- Job: fill the gap between a drive axle's flange and the chassis rail beside it, so that the bolts don't pull the rails together.
- The gap is 2 mm as drawn, and 1 to 3 mm on a real weldment.
- Flange: 150 wide, 116 high. The axle tube, 70 mm in diameter, passes through its centre and on through the rail.
- Four M12 bolts at ±56 mm across and ±40 mm up from the tube's centre.
- The axle already hangs between the rails when the gap is measured; there is access from below.
- Clamped hard; up to about 13 kN of wheel load crosses the joint.
- Wet, dirty surroundings.
- 300 a year, two per machine.

The gap is known only once the axle is in place, so a closed ring is no use: it would have to go over the tube's end. I make a fork that slides up from below. Its slot is 74 mm wide, 2 mm clear of the tube on each side, with a rounded bottom.

Outside, it matches the flange at 150 × 116 mm, so the clamping spreads as far as it can. The four holes are 13.5 mm. About 12 mm of metal is left between slot and hole, as much between hole and side edge, and 11 mm between hole and top or bottom edge.

It is only clamped between two faces, so laser-cut DC01 sheet is enough, zinc-plated against the wet. This one is 2 mm thick; the same outline is also cut from 1, 1.5, 2.5 and 3 mm sheet. The thickest that goes in is fitted, which leaves the bolts less than 0.5 mm to close at each rail. With whole millimetres alone it could be nearly 1 mm.

CAD program (CadQuery, mm):

```python
"""Axle shim. Slides up between a flange and its rail, astride the axle tube."""

import cadquery as cq

CLEAR = {3: 3.4, 4: 4.5, 5: 5.5, 6: 6.6, 8: 9, 10: 11, 12: 13.5, 16: 17.5}  # ISO 273 clearance holes
AXLE_TUBE_D = 70
AXLE_FLANGE = (150, 116, 16)
AXLE_SHIM_T = 2  # picked from 1 to 3 to suit the welded width between the rails
AXLE_BOLTS = [(x, z) for x in (-56, 56) for z in (-40, 40)]

(wide, high, _), slot = AXLE_FLANGE, AXLE_TUBE_D / 2 + 2

tube_slot = (
    cq.Workplane("XY")
    .center(0, (high - slot) / 2)
    .rect(2 * slot, high + slot)
    .extrude(-AXLE_SHIM_T)
    .edges("|Z and <Y")
    .fillet(slot - 1)
)

shim = (
    cq.Workplane("XY")
    .rect(wide, high)
    .extrude(-AXLE_SHIM_T)
    .edges("|Z")
    .fillet(4)
    .cut(tube_slot)
    .faces(">Z")
    .workplane(origin=(0, 0, 0))
    .pushPoints(AXLE_BOLTS)
    .hole(CLEAR[12])
)

result = shim
```
